- Anchors the fixed end of a cable drag chain to a machine frame; 50,000 a year.
- Datum: the pivot axis. x points away from the chain, z away from the frame.
- The first link snaps in from −x. Its two 5.75 mm pins measure 27.4 mm over their ends and stand on cheeks 23.6 mm across, 1.8 mm thick.
- Behind the pins, each cheek has a stop flank at 47° above +x when the link is level, from 5.5 mm radius outward. Its heel corner lies at x = 3.2, z = −9.35 mm, rounded to 0.5 mm.
- The link must stop at 42° upward and be free to tip at least 16° down, to a low trough.
- Frame: flat face, two countersunk M3 screws 12 mm apart across the chain.
- Cables are tied here with 3.6 × 1.2 mm ties, renewed with the bracket screwed down.
- Pull 100 N along the chain; 0 to 70 °C, dust.

Two springy cheeks on a flat sole meet this brief, moulded in one piece in PA6-GF30, sole down, with side slides for the holes.

The cheeks are 2 mm thick and 24 mm apart, 0.2 mm clear of the link on each side. Their 6 mm holes give the pins 0.25 mm of play, and ramps at the nose let the pins in.

A tooth inside each cheek does both stops. Its top slopes at 5°, so the link's 47° flank lands on it after 42°. Its front, at x = 6.1 mm, meets the heel at 20° downward. The teeth also brace the cheeks, which makes the snap stiffer.

The heel's corner swings on 9.75 mm, so the mounting face lies 9.9 mm below the pivot. The 3 mm sole takes countersinks 6.8 mm wide, so the heads can't chafe the cables.

At the end, three T-shaped tabs stand 1.4 mm clear of the frame with 1.5 mm between their heads. A 1.2 mm tie slips on from the open end.

The part in CadQuery (millimetres):

```python
"""Hole bracket."""

from math import cos, radians, sin, tan
import cadquery as cq

height = 19
inner_width = 20
width = inner_width + 8
wall = 2
floor_z = wall - height / 2
mould_draft = 0.5
edge_break = 0.3
crown = 0.15  # the link's edges fall away from its parting line, for draft
nose_r = height / 2 - crown
hole_d = 6
mouth_y = width / 2 - wall  # inside of the outer cheeks
heel = 3.2  # straight stop, behind the pin
heel_r = 0.5  # the corner on which a link rolls off the tray
tooth_angle = 175  # flank of the radius stop
ramp_length, ramp_depth = 4, 1  # lead-in for the pins
recess_width, recess_depth = 4, 0.4  # sinks the gate marks below the faces that bear
bar_x = 7.3  # the channel's floor starts to rise here
seat_play = 0.1  # leans the teeth's fronts back a little, for draft
lug_y = 7.5
ease = 0.5  # edges that the cables pass over
bracket_length = 29.5
tip_height, tip_r, tip_draft = 11.5, 2.5, 3
slope_start = 60  # angle on the nose at which the sloping edge begins
step_x = 10.3
sole = 3
mount_z = -9.9  # the mounting face lies below the swing of the next link's heel
sole_z = mount_z + sole
back_swing = 20  # the hole bracket tips back this far, to its stop
tooth_x = heel_r + (heel - heel_r) * cos(radians(back_swing)) + (nose_r - heel_r) * sin(radians(back_swing))  # where the heel then bears
screw_x, screw_spacing, screw_d, screw_head_d = 17, 12, 3.5, 6.8  # ISO 10642 M3
tabs, tab_pitch, tab_length, tab_neck = 3, 7, 6.5, 3.5  # T-shaped tabs for 3.6 x 1.2 cable ties
tab_head, tab_head_length, tie_room = 5.5, 2, 1.4
comb_x, comb_width = bracket_length - tab_length, (tabs + 1) * tab_pitch - tab_head
reach = height  # cuts run out this far from a pivot


def polar(r, angle):
    return r * cos(radians(angle)), r * sin(radians(angle))


def plan(*corners):
    """An outline that is symmetric about the chain's middle, from its corners (x, y) on one side."""
    return [(x, -y) for x, y in corners] + list(reversed(corners))


def bevels(z, across, *ends):
    """Cuts that ease a floor's ends, so that they don't chafe the cables"""
    return (
        cq.Workplane("XZ", origin=(0, across / 2, 0))
        .pushPoints([(x, z) for x in ends])
        .polygon(4, 2 * ease)
        .extrude(across)
    )


def bracket_blank():
    """The bracket before its joint is cut: outline, channel, screw holes and tie comb."""
    tip = (bracket_length - tip_height * tan(radians(tip_draft)), tip_height - nose_r)
    blank = (
        cq.Workplane("XZ", origin=(0, width / 2, 0))
        .moveTo(*polar(nose_r, slope_start))
        .threePointArc((-nose_r, 0), (0, -nose_r))
        .lineTo(heel, mount_z)
        .lineTo(bracket_length, mount_z)
        .lineTo(*tip)
        .close()
        .extrude(width)
        .edges("|Y")
        .edges(cq.selectors.NearestToPointSelector((tip[0], 0, tip[1])))
        .fillet(tip_r)
        .faces("<Y or >Y")
        .edges()
        .chamfer(edge_break)
    )

    # Channel: it starts as a link's, then its floor rises to the sole and it widens to keep the walls even
    rise = (
        cq.Workplane("XZ", origin=(0, width / 2, 0))
        .polyline([(bar_x, floor_z), (3 * reach, floor_z), (3 * reach, sole_z), (step_x, sole_z)])
        .close()
        .extrude(width)
    )
    channel = (
        cq.Workplane("XY", origin=(0, 0, floor_z))
        .polyline(plan((-reach, inner_width / 2), (step_x + wall / 2, inner_width / 2), (step_x + 1.5 * wall, mouth_y), (2 * reach, mouth_y)))
        .close()
        .extrude(height, taper=-mould_draft)
        .cut(rise)
        .edges()
        .filter(lambda e: e.Center().z < sole_z + 0.01 and abs(e.Center().y) > lug_y and e.BoundingBox().xlen > ease)
        .fillet(wall / 2)
    )
    blank = blank.cut(channel).cut(bevels(sole_z, tabs * tab_pitch, bracket_length))

    blank = (
        blank.copyWorkplane(cq.Workplane("XY", origin=(screw_x, 0, sole_z)))
        .pushPoints([(0, -screw_spacing / 2), (0, screw_spacing / 2)])
        .cskHole(screw_d, screw_head_d, 90)
    )
    recess = cq.Workplane("XY", origin=(step_x, 0, mount_z)).circle(recess_width / 2).extrude(recess_depth)
    blank = blank.cut(recess)

    # Tie comb: open at the end and clear of the mounting face, so ties slip on with the bracket screwed down
    room = cq.Workplane("XY", origin=(comb_x, 0, mount_z)).box(
        tab_length, comb_width, tie_room, centered=(False, True, False)
    )
    necks = (
        cq.Workplane("XY", origin=(comb_x + tab_length / 2, 0, mount_z))
        .rarray(1, tab_pitch, 1, tabs)
        .rect(tab_length, tab_neck)
        .extrude(2 * sole)
    )
    heads = (
        cq.Workplane("XY", origin=(bracket_length - tab_head_length / 2, 0, mount_z))
        .rarray(1, tab_pitch, 1, tabs)
        .rect(tab_head_length, tab_head)
        .extrude(2 * sole)
    )
    gaps = (
        cq.Workplane("XY", origin=(comb_x + tab_length / 2, 0, mount_z))
        .rect(tab_length, comb_width)
        .extrude(2 * sole)
        .cut(necks)
        .cut(heads)
    )
    return blank.cut(room).cut(gaps)


# Room for the first link, ramped at the nose. It leaves two teeth, which brace the cheeks:
# their tops stop the link at the bend radius and their fronts stop it backward
flank = 180 - tooth_angle
mouth = plan((-nose_r - ramp_length, mouth_y + 2 * ramp_depth), (ramp_length - nose_r, mouth_y), (2 * reach, mouth_y))
swing = (
    cq.Workplane("XZ", origin=(0, width, 0))
    .polyline([
        (-reach, -reach), (tooth_x, -reach), (tooth_x, sole_z), polar(tooth_x + seat_play, flank), polar(reach, flank),
        (reach, reach), (-reach, reach),
    ])
    .close()
    .extrude(2 * width)
)
link_room = (
    cq.Workplane("XY", origin=(0, 0, floor_z))
    .polyline(mouth)
    .close()
    .extrude(height, taper=-mould_draft)
    .polyline(mouth)
    .close()
    .extrude(-sole)
    .intersect(swing)
)

pin_hole = cq.Workplane("XZ", origin=(0, width / 2, 0)).circle(hole_d / 2).extrude(width)

result = (
    bracket_blank()
    .cut(link_room)
    .cut(bevels(floor_z, inner_width - wall, tooth_x))
    .cut(pin_hole)
)
```
